- Purpose: holds the outer plate of a robot's chain case at its distance from the inner plate, and in line with it, so that two shafts run true in both.
- Faces of the plates: 108 mm apart.
- Each plate has a round socket, 22 mm across and 4.5 mm deep, on the spacer's axis.
- An M12 × 150 screw passes along the axis and draws the plates together with about 42 kN.
- A second spacer's axis is 56 mm away; keep within 54 mm diameter.
- Side load: the track pushes the outer plate across the axis with up to 2.5 kN, shared by two spacers.
- Place: inside the track's loop, among wet grit.
- Yearly need: 400.

The screw can clamp the plates, but with its clearance it can't place them. So each end has a 21.97 mm spigot, 4 mm long, that enters the plate's socket. Half a millimetre stays free at the bottom, and the shoulders alone set the 108 mm.

Turned 6061 bar is strong enough. The 36 mm body leaves a shoulder ring of about 580 mm² round each socket, and 42 kN presses on it with 72 MPa. A body of 26 mm would have less than a quarter of that ring and would crush. Sideways, half of 2.5 kN over half the length bends the body to only 15 MPa.

A 13.5 mm hole runs through for the screw. Both ends are alike, so the piece can't be fitted the wrong way round. It is anodised against wet grit.

CAD program (CadQuery, mm):

```python
"""Case spacer."""

import cadquery as cq

CLEAR = {3: 3.4, 4: 4.5, 5: 5.5, 6: 6.6, 8: 9, 10: 11, 12: 13.5}
HULL_Y = 226
CASE_T = 20
CASE_OUTER_Y = 354
CASE_GAP = CASE_OUTER_Y - HULL_Y - CASE_T
SPACER_SPIGOT_D = 22
SPACER_SPIGOT_L = 4


def make_case_spacer():
    spigot, end = SPACER_SPIGOT_D - 0.03, CASE_GAP / 2 + SPACER_SPIGOT_L
    body = cq.Workplane("XY").circle(36 / 2).extrude(CASE_GAP / 2, both=True).faces("|Z").edges().chamfer(0.5)
    spigots = cq.Workplane("XY").circle(spigot / 2).extrude(end, both=True)
    return (
        body.union(spigots)
        .faces(">Z")
        .workplane()
        .hole(CLEAR[12])
        .faces("<Z or >Z")
        .edges()
        .chamfer(0.5)
    )


result = make_case_spacer()
```
